A robot's elbow is worked by a link, whose two ends each hinge on one of these parts; 120 are needed a year. The link's eye is 92 mm wide with a 50 mm bore, and must be fast to the part. On each side, from 62 to 83.75 mm from the middle, a taper roller bearing with a 50 mm bore sits in a fork, its cone resting against a loose spacer ring on the eye. A 13 mm wide M50 x 1.5 lock nut outside each bearing draws the cone against its ring, which is faced to fit and so sets the preload. Flat caps close the fork 100 mm from the middle on both sides. The link pulls and pushes with up to 76 kN, and the joint swings without turning fully.

Each bearing takes half, 38 kN. If it acted at the bearing's outer end, 38 mm from the eye's face, the bending moment would be 1.44 kNm. On 50 mm that gives 118 MPa, comfortable in 42CrMo4 for a load that reverses.

The pin is the same both ways. Its middle 92 mm is ground to 50.08, so that it is shrunk into the eye and cannot creep. From there 50 mm seats run out through spacers and bearings. At 81 mm a groove of 47.6 mm lets the thread run out, and the lock nut can draw the cone home. M50 x 1.5 threads follow to 98 mm, just past the nuts and 2 mm short of the caps.

With no collar anywhere, the pin can go through fork and eye from either side. Both ends are turned and threaded, then the middle is ground.

The part in OpenSCAD (millimetres):

```openscad
// Link pin.

$fn = 96;

LEAD_IN = 1;
PRESS = 0.08;
LINK_BEARING_BORE = 50;
LINK_BEARING_WIDTH = 21.75;
LINK_SEAT = 62;
LINK_HALF = 46;

LINK_NUT_AT = LINK_SEAT + LINK_BEARING_WIDTH;
LINK_THREAD = [LINK_NUT_AT + 1, 98];
LINK_RELIEF_D = 47.6;
LINK_RELIEF_AT = LINK_NUT_AT - 3;

// A pin that is the same both ways, from the (radius, z) corners of its upper half.
module mirrored_pin(corners) {
    back = [for (k = [len(corners) - 1 : -1 : 0]) [corners[k][0], -corners[k][1]]];
    rotate_extrude() polygon(concat(corners, back));
}

module link_pin() {
    r = LINK_BEARING_BORE / 2;
    relief = LINK_RELIEF_D / 2;
    lead = LEAD_IN / 2;
    mirrored_pin([
        [r + PRESS / 2, LINK_HALF],
        [r, LINK_HALF],
        [r, LINK_RELIEF_AT - lead],
        [r - lead, LINK_RELIEF_AT],
        [relief, LINK_RELIEF_AT],
        [relief, LINK_THREAD[0]],
        [r - lead, LINK_THREAD[0]],
        [r, LINK_THREAD[0] + lead],
        [r, LINK_THREAD[1] - lead],
        [r - lead, LINK_THREAD[1]],
        [0, LINK_THREAD[1]]
    ]);
}

link_pin();
```
